At a robot's elbow, wires leave a hollow joint and cross an open room in the casting, beside a motor. A guard must keep hands and tools off them.

Measured from the joint's axis, x along the forearm and y up:

- The room's opening is round in front, of 64 mm radius about x -4, y 3.
- The motor's flat side stands at x -20, from y -62 to 18. It gets warm and must stay uncovered.
- Two posts with M4 threads end level with each other at x 12, y 46 and x 12, y -42.
- The room's floor lies 42 mm below the posts' ends. A grease plug on a 16 mm boss at x -16, y 40 comes up to 27 mm below them.
- The guard lies on the posts. The wires below run forward from x -12 and need all the height up to them.
- A hand may press on it with 50 N, anywhere.
- It need not seal, but must come off with a hand key.
- Oil mist and splashes occur.

Yearly need: 1,000.

A flat plate is enough over the wires, since the posts already set its height and the wires need the room underneath. It is the front part of a disc of 61 mm radius, which leaves about 3 mm to the opening all round. A straight edge at x -15 stays 5 mm clear of the motor and still covers the wires. Above the motor a gap stays open behind it, where fingers can get in.

That gap is 48 mm high at the plate's edge, and the wires lie within a finger's reach of it. So a flat plate alone would not keep hands and tools off them. Its straight edge therefore has a lip, bent 36 mm down into the room with its outer face at x -15. That leaves 6 mm to the floor: a finger is too thick for it, and a tool that comes straight in meets the floor. The lip is 120 mm wide, the whole length of the edge, which leaves only about 3 mm at its ends. Its two lower corners are rounded to 6 mm. A notch in the lip's lower edge, from y 30 to 50 and 11 mm high, clears the grease plug by 2 mm.

The lip's inner face stands at x -12, just behind the wires. They come out of the floor there and rise forward, so the bend's inner radius of 3 mm takes no room from them.

On the flat part the worst push is at the front edge, 37 mm ahead of the posts and so far to one side that one post takes 86 % of it. If only 20 mm of the 3.04 mm plate carries it there, less the hole, the stress is about 50 × 0.86 × 37 / 24 mm³ = 66 MPa. A push on the lip's lower edge, 37.5 mm below the middle of the plate's thickness, is worse: if one post takes it all, the stress there is about 50 × 37.5 / 24 mm³ = 78 MPa. Mild steel S235 carries both easily.

A laser cuts outline and 4.5 mm holes in one go, with no tool to pay for. The lip, with its notch, is cut in the same go and then bent on a press brake with standard tools. The edges are broken, since the wires lie close to them, and paint protects it from the mist.

The model, in OpenSCAD:

```openscad
// Hood plate.

$fn = 96;

CLEAR = 4.5;  // clearance hole for M4
HOOD_R = 63;
HOOD_X = -4;
HOOD_Y = 3;
HOOD_POSTS = [[12, 46], [12, -42]];
HOOD_PLATE_T = 3.04;
// outer face, width, height under the plate, and inner radius of the bend
HOOD_LIP_X = -15;
HOOD_LIP_W = 120;
HOOD_LIP_H = 36;
HOOD_BEND_R = 3;
// clears the grease plug
HOOD_NOTCH_Y = 40;
HOOD_NOTCH_W = 20;
HOOD_NOTCH_H = 11;

LIP_CORNER_R = 6;
eps = 0.01;

function arc(c, r, a0, a1, n = 24) =
    [for (i = [0 : n]) let (a = a0 + (a1 - a0) * i / n) c + r * [cos(a), sin(a)]];

// The flat part, from just ahead of the bend.
module hood_plate_top() {
    difference() {
        intersection() {
            translate([HOOD_X, HOOD_Y]) circle(HOOD_R - 2, $fn = 360);
            translate([HOOD_LIP_X + 7, HOOD_Y - HOOD_R]) square(2 * HOOD_R);
        }
        for (p = HOOD_POSTS)
            translate(p) circle(d = CLEAR);
    }
}

// The side view of bend and lip. z = 0 is the plate's outer face; the lip reaches into the room along +z.
module hood_plate_lip() {
    inside = HOOD_LIP_X + HOOD_PLATE_T;
    end = HOOD_PLATE_T + HOOD_LIP_H;
    bend = [inside + HOOD_BEND_R, HOOD_PLATE_T + HOOD_BEND_R];
    polygon(concat(
        [[HOOD_X, 0], [HOOD_X, HOOD_PLATE_T]],
        arc(bend, HOOD_BEND_R, 270, 180),
        [[inside, end], [HOOD_LIP_X, end]],
        arc(bend, HOOD_BEND_R + HOOD_PLATE_T, 180, 270)
    ));
}

// What rounding takes off a corner at the origin, seen along the lip's thickness.
module lip_corner() {
    difference() {
        translate([-LIP_CORNER_R, -LIP_CORNER_R]) square(LIP_CORNER_R + eps);
        translate([-LIP_CORNER_R, -LIP_CORNER_R]) circle(LIP_CORNER_R);
    }
}

difference() {
    union() {
        linear_extrude(HOOD_PLATE_T) hood_plate_top();
        translate([0, HOOD_Y, 0])
            rotate([90, 0, 0])
                linear_extrude(HOOD_LIP_W, center = true) hood_plate_lip();
    }
    // the lip's lower corners
    for (s = [0, 1])
        translate([HOOD_LIP_X, HOOD_Y, HOOD_PLATE_T + HOOD_LIP_H])
            mirror([0, s, 0])
                translate([0, HOOD_LIP_W / 2, 0])
                    rotate([90, 0, 90])
                        linear_extrude(3 * HOOD_PLATE_T, center = true) lip_corner();
    translate([HOOD_LIP_X, HOOD_NOTCH_Y, HOOD_PLATE_T + HOOD_LIP_H])
        cube([3 * HOOD_PLATE_T, HOOD_NOTCH_W, 2 * HOOD_NOTCH_H], center = true);
}
```
